- Contact plate under a robot vacuum cleaner. A dock's sprung contact presses on it and passes 19 V at 0.6 A; a wire is soldered to it inside the machine.
- Datum: the middle of its seat. The seat is sunk 0.5 mm into the plastic underside, and the floor beneath it is 1.9 mm thick.
- Two slots pass through that floor, 10.3 mm either side of the datum. Each is 1.2 mm along the line between them and 4.3 mm across it.
- The dock's contact may land 7 mm off the datum in any direction.
- Room on the seat: 28 × 27 mm, the 28 along the line between the slots, less one corner: the underside is flat only to 138 mm from the machine's centre, and slopes back into the machine at 28° from there. That centre lies 38.8 mm from the datum along the slots' line and 120.5 mm across it. Nothing may stand proud of the underside, which slides over carpet edges.
- Damp floors and household dust.
- 200,000 a year.

The contact can land 7 mm off centre, so a plate of 21 × 18 mm leaves at least 2 mm beyond it. Brass conducts, folds without cracking and takes solder; nickel plating keeps the face from tarnishing on damp floors. At 0.4 mm thick its face stays 0.1 mm inside the underside, but only 0.03 mm at the rounded corner that reaches 0.13 mm past the flat. The seat's depth varies by more than that in moulding, so this corner can stand proud and catch on a carpet edge. The plate's corners must be rounded to 2.5 mm instead of 1.5 mm: the outermost then ends 137.85 mm from the machine's centre, on the flat, and has the full 0.1 mm.

It has to hold itself, because a screw head would stand in the contact's way. A tab 4 mm wide at each end drops through its slot and is folded inward under the floor, where it clamps the plastic and gives the wire a place to be soldered. Beyond its first bend each tab is 5 mm long: enough for the 1.9 mm floor, the second bend and about 3 mm of flat foot. Its section of 1.6 mm² is ample for 0.6 A.

Stamping makes plate and tabs in one strip. Reliefs 0.6 mm wide beside each tab let it bend inside the plate's outline without tearing the edge.

The part in FreeCAD (millimetres):

```python
"""Charging pad."""

import math
import FreeCAD as App
import Part
from FreeCAD import Vector

WALL = 2.4
BASE = 70  # the flat underside
INSIDE = BASE - WALL
PAD_L = 21
PAD_W = 18
PAD_T = 0.4
PAD_Z = 69.5
PAD_TAB, PAD_TAB_L, PAD_TAB_X, PAD_RELIEF = 4, 5, (PAD_L - PAD_T) / 2, 0.6


def polar(at, r, turn):
    return at + Vector(r * math.cos(math.radians(turn)), 0, r * math.sin(math.radians(turn)))


def bent(start, way, moves, t, r):
    """Section of a strip t thick: its centre line runs straight, then bends at inner radius r, for each (length, angle)."""
    sides, at = ([], []), start
    for length, angle in moves:
        end = polar(at, length, way)
        for edges, out in zip(sides, (90, -90)):
            edges.append(Part.LineSegment(polar(at, t / 2, way + out), polar(end, t / 2, way + out)))
        at = end
        if angle:
            hand = math.copysign(90, angle)
            centre = polar(at, r + t / 2, way + hand)
            for edges, out in zip(sides, (90, -90)):
                edges.append(Part.Arc(*(polar(centre, r + t * (out != hand), way - hand + angle * f) for f in (0, 0.5, 1))))
            at, way = polar(centre, r + t / 2, way - hand + angle), way + angle
    first = Part.LineSegment(sides[1][0].StartPoint, sides[0][0].StartPoint)
    last = Part.LineSegment(sides[0][-1].EndPoint, sides[1][-1].EndPoint)
    outline = [*sides[0], last, *reversed(sides[1]), first]
    return Part.Face(Part.Wire([curve.toShape() for curve in outline]))


def make_pad(folded=True):
    """Charging pad, with a tab at each end that is folded over inside the chassis."""
    root, through = PAD_TAB_X - PAD_T * 1.5, PAD_Z - INSIDE - 2 * PAD_T
    rest = [(through, -90), (PAD_TAB_L - through - math.pi * PAD_T * 0.75, 0)] if folded else [(PAD_TAB_L, 0)]
    section = bent(Vector(root - 1, 0, PAD_T / 2), 0, [(1, -90), *rest], PAD_T, PAD_T)
    tab = section.translated(Vector(0, -PAD_TAB / 2, 0)).extrude(Vector(0, PAD_TAB, 0))

    pad = Part.makeBox(PAD_L, PAD_W, PAD_T, Vector(-PAD_L / 2, -PAD_W / 2, 0))
    pad = pad.makeFillet(1.5, [e for e in pad.Edges if e.BoundBox.ZLength > PAD_T / 2])

    # bend reliefs
    width = PAD_TAB + 2 * PAD_RELIEF
    relief = Part.makeBox(4, width, PAD_T, Vector(root - 0.5, -width / 2, 0))

    turns = (0, 180)
    pad = pad.cut([relief.rotated(Vector(0, 0, 0), Vector(0, 0, 1), turn) for turn in turns])
    pad = pad.fuse([tab.rotated(Vector(0, 0, 0), Vector(0, 0, 1), turn) for turn in turns])
    return pad.removeSplitter()


result = make_pad()
Part.show(result)
```
